- Holds a rotary sensor over a pivot of a worn measuring linkage, so that its case can't turn while its shaft turns with the pin.
- Datum: the pivot's axis and the link's outer face.
- Pin head: 14 mm across, top 7 mm above the link, bored to take the sensor's shaft.
- Link: two M3 threads, 21 mm from the axis and 5.5 either side of the centreline.
- Sensor: case 19 mm across; threaded bush 9.525 mm, 6.35 long; shaft 6.35 mm, reaching 12.7 from the mounting face; locating lug 2.4 mm thick, 7.75 from the axis; nut 12.7 across flats, 2.4 thick.
- The pin can shift about 0.05 mm sideways in its bearings, and 0.25 mm endways, away from the link. The sensor must not become a bearing.
- Load: the sensor's own drag. Indoors, over clothing.
- 32 a year.

The bracket must be stiff against turning and soft against sideways shift. A thin step does both, so I cut it from 2 mm ABS sheet and form two bends of 2 mm inside radius.

- **Height:** the mounting face is 14 mm above the link. The sensor's bush then ends at 14 − 6.35 = 7.65, which clears the pin's head by 0.65, and the shaft still enters the head by 7 − 1.3 = 5.7 mm. The pin's end play can take 0.25 of the 0.65, which leaves 0.4.
- **Web:** it rises 12 mm from the axis. The nut's corners reach 7.3, so they turn freely. Being thin, the web bends when the pin shifts.
- **Roof:** 22 mm wide with a round end, a little more than the 19 mm case. It has a 9.6 mm hole for the bush and a 2.6 mm one for the lug, on the web's side.
- **Foot:** it runs out to 26 mm, with 3.4 mm holes over the two threads.

The model, in build123d:

```python
"""Sensor bracket. The pivot's axis is the y axis, the link's outer face is y = 0, and z runs along the bends."""

import math
from collections import namedtuple
from build123d import *

LINK_W = 22
CLEAR = {3: 3.4, 4: 4.5}
POT_HOLE = 9.6
POT_LUG_R, POT_LUG_HOLE = 7.75, 2.6
BRACKET_T, BRACKET_H, BRACKET_WEB, BRACKET_REACH = 2, 14, 12, 26
BRACKET_SCREWS = [(21, -5.5), (21, 5.5)]


def polar(radius, angle, x=0, y=0):
    return x + radius * math.cos(math.radians(angle)), y + radius * math.sin(math.radians(angle))


def tangent(a, b):
    """The straight from one circle (x, y, r) to the next, and its heading. A circle of positive radius lies on its left."""
    dx, dy = b[0] - a[0], b[1] - a[1]
    heading = math.atan2(dy, dx) - math.asin(max(-1, min(1, round((b[2] - a[2]) / math.hypot(dx, dy), 9))))
    right = Vector(math.sin(heading), -math.cos(heading))
    return Vector(a[:2]) + right * a[2], Vector(b[:2]) + right * b[2], math.degrees(heading)


def turn_between(before, after, radius):
    return (after - before) % 360 if radius > 0 else -((before - after) % 360)


def outline(*circles):
    """The face inside a line drawn counterclockwise round circles (x, y, r); r is 0 at a sharp corner and negative in a hollow one."""
    runs = [tangent(a, b) for a, b in zip(circles, circles[1:] + circles[:1])]
    edges = []
    for (x, y, r), before, after in zip(circles, runs[-1:] + runs, runs):
        if r and (before[1] - after[0]).length > 1e-4:
            middle = polar(r, before[2] + turn_between(before[2], after[2], r) / 2 - 90, x, y)
            edges.append(Edge.make_three_point_arc(before[1], middle, after[0]))
        if (after[1] - after[0]).length > 1e-4:
            edges.append(Edge.make_line(after[0], after[1]))
    return Face(Wire(edges))


def panel(x0, y0, x1, y1, r):
    return outline((x1 - r, y0 + r, r), (x1 - r, y1 - r, r), (x0 + r, y1 - r, r), (x0 + r, y0 + r, r))


def disc(x, y, d):
    return Face(Wire.make_circle(d / 2, Plane((x, y, 0))))


Leg = namedtuple("Leg", "start length point heading radius turn k")


class Course:
    """The section of a formed sheet: its inner face runs round circles (x, y, r), and the sheet lies to the right of it.

    The blank is drawn flat, with x along the course and y along the bends."""

    def __init__(self, thick, *circles):
        self.thick, self.legs, self.length = thick, [], 0
        runs = [tangent(a, b) for a, b in zip(circles, circles[1:])]
        for n, (start, end, heading) in enumerate(runs):
            self.add((end - start).length, start, heading, 0, 0, 0)
            if n + 1 < len(runs):
                radius = circles[n + 1][2]
                turn = turn_between(heading, runs[n + 1][2], radius)
                inner = radius if radius > 0 else -radius - thick
                k = 0.38 if inner <= thick else 0.43 if inner <= 3 * thick else 0.5
                self.add(math.radians(abs(turn)) * (inner + k * thick), end, heading, radius, turn, k)

    def add(self, length, *rest):
        if length > 0.01:
            self.legs.append(Leg(self.length, length, *rest))
            self.length += length

    def at(self, along, across=0, out=None):
        """The plane that touches the outer face (or lies out from the inner one) at a point of the blank."""
        leg = next((g for g in self.legs if along <= g.start + g.length), self.legs[-1])
        heading = leg.heading + leg.turn * (along - leg.start) / leg.length
        ahead, right = Vector(polar(1, heading)), Vector(polar(1, heading - 90))
        point = leg.point + (right - Vector(polar(1, leg.heading - 90))) * leg.radius if leg.radius else leg.point + ahead * (along - leg.start)
        return Plane(point + right * (self.thick if out is None else out) + Vector(0, 0, across), ahead, right)

    def find(self, x, y, legs=slice(None)):
        """How far along the blank the point of the section lies that is nearest to x, y."""
        found = []
        for leg in self.legs[legs]:
            away = Vector(x, y) - leg.point
            if leg.radius:
                away = (away + Vector(polar(leg.radius, leg.heading - 90))) * leg.radius
                share = turn_between(leg.heading - 90, math.degrees(math.atan2(away.Y, away.X)), leg.radius) / leg.turn
            else:
                share = away.dot(Vector(polar(1, leg.heading))) / leg.length
            found.append(leg.start + leg.length * max(0, min(1, share)))
        return min(found, key=lambda s: (self.at(s, 0, 0).origin - Vector(x, y)).length)

    def roll(self, face, leg, start, end):
        """One face of the blank, laid round a bend, with its edges square to the sheet."""
        centre = leg.point - Vector(polar(leg.radius, leg.heading - 90))
        inner, outer = sorted((abs(leg.radius), abs(leg.radius + self.thick)))
        box = face.bounding_box()
        if abs(face.area - box.size.X * box.size.Y) < 1e-4:
            arcs = [[self.at(s, box.min.Y, out).origin for s in (box.min.X, box.center().X, box.max.X)] for out in (0, self.thick)]
            rim = [*(Edge.make_three_point_arc(*a) for a in arcs), *(Edge.make_line(arcs[0][n], arcs[1][n]) for n in (0, 2))]
            return [Solid.extrude(Face(Wire(rim)), (0, 0, box.size.Y))]
        if (end - start) * abs(leg.turn) / leg.length > 100:
            middle = (start + end) / 2
            return [s for a, b in ((start, middle), (middle, end)) for f in strip_of(face, a, b) for s in self.roll(f, leg, a, b)]
        ray = (self.at((start + end) / 2, 0, 0).origin - centre).normalized()

        def thrown(point, distance):
            way = self.at(max(start + 1e-9, min(end, point.X)), 0, 0).origin - centre
            return centre + way * (distance / way.dot(ray)) + Vector(0, 0, point.Y)

        def laid(edge, distance):
            size = edge.bounding_box().size
            if min(size.X, size.Y) < 1e-5:
                return Edge.make_line(thrown(edge @ 0, distance), thrown(edge @ 1, distance))
            return Edge.make_spline([thrown(edge @ (n / 8), distance) for n in range(9)], parameters=list(range(9)))

        def wedge(wire):
            edges = wire.order_edges()
            return Solid.make_loft([Wire([laid(e, d) for e in edges]) for d in (0.5 * inner, outer + 1)], ruled=True)

        base = Plane(centre + Vector(0, 0, box.min.Y - 1), -ray, (0, 0, 1))
        ring = Solid.make_cylinder(outer, box.size.Y + 2, base) - Solid.make_cylinder(inner, box.size.Y + 2, base)
        for window in face.inner_wires():
            ring -= wedge(window)
        return (wedge(face.outer_wire()) & ring).solids()

    def form(self, blank):
        """The blank after forming."""
        blank = blank.faces()[0]
        rounds = [w for w in blank.inner_wires() if len(w.edges()) == 1]
        plain = Face(blank.outer_wire(), [w for w in blank.inner_wires() if len(w.edges()) > 1])
        zones = []
        for leg in self.legs:
            for face in strip_of(plain, leg.start, leg.start + leg.length):
                if leg.radius:
                    zones += self.roll(face, leg, leg.start, leg.start + leg.length)
                else:
                    under = self.at(leg.start + leg.length / 2, 0, 0)
                    zones.append(Solid.extrude(face.moved(under.location * Pos(-leg.start - leg.length / 2, 0)), under.z_dir * self.thick))
        sheet = zones[0].fuse(*zones[1:], tol=1e-4) if len(zones) > 1 else zones[0]
        spots = [(w.edges()[0].arc_center, w.edges()[0].radius) for w in rounds]
        punches = [Solid.make_cylinder(r, self.thick + 2, self.at(c.X, c.Y, -1)) for c, r in spots]
        return sheet.cut(*punches) if punches else sheet


def strip_of(face, start, end):
    part = face & panel(start, -2000, end, 2000, 0)
    return [f for f in part.faces() if f.area > 1e-3] if part else []


def turned_part(*points):
    """Turns the half section (radius, height) about z."""
    with BuildSketch(Plane.XZ, mode=Mode.PRIVATE) as section:
        Polygon(*points, align=None)
    revolve(section.sketch, Axis.Z)


def bracket_course():
    """A thin step that keeps the sensor from turning, and gives to the pivot's play, so that the sensor is no bearing."""
    roof, bend = BRACKET_H - BRACKET_T, BRACKET_T
    return Course(BRACKET_T, (BRACKET_REACH, 0, 0), (BRACKET_WEB + 2 * bend, 2 * bend, -2 * bend), (BRACKET_WEB - bend, roof - bend, bend), (-LINK_W / 2, roof, 0))


def bracket_blank():
    course, side = bracket_course(), LINK_W / 2
    axis = course.length - side
    face = outline((axis, 0, side), (2, side - 2, 2), (2, 2 - side, 2))
    return face.cut(disc(axis, 0, POT_HOLE), disc(axis - POT_LUG_R, 0, POT_LUG_HOLE), *[disc(BRACKET_REACH - x, y, CLEAR[3]) for x, y in BRACKET_SCREWS])


def ring(bore, d, height):
    with BuildPart() as part:
        turned_part((bore / 2, 0), (d / 2, 0), (d / 2, height), (bore / 2, height))
    return part.part


course = bracket_course()
blank = bracket_blank()

with BuildPart() as part:
    add(course.form(blank))

result = part.part
```
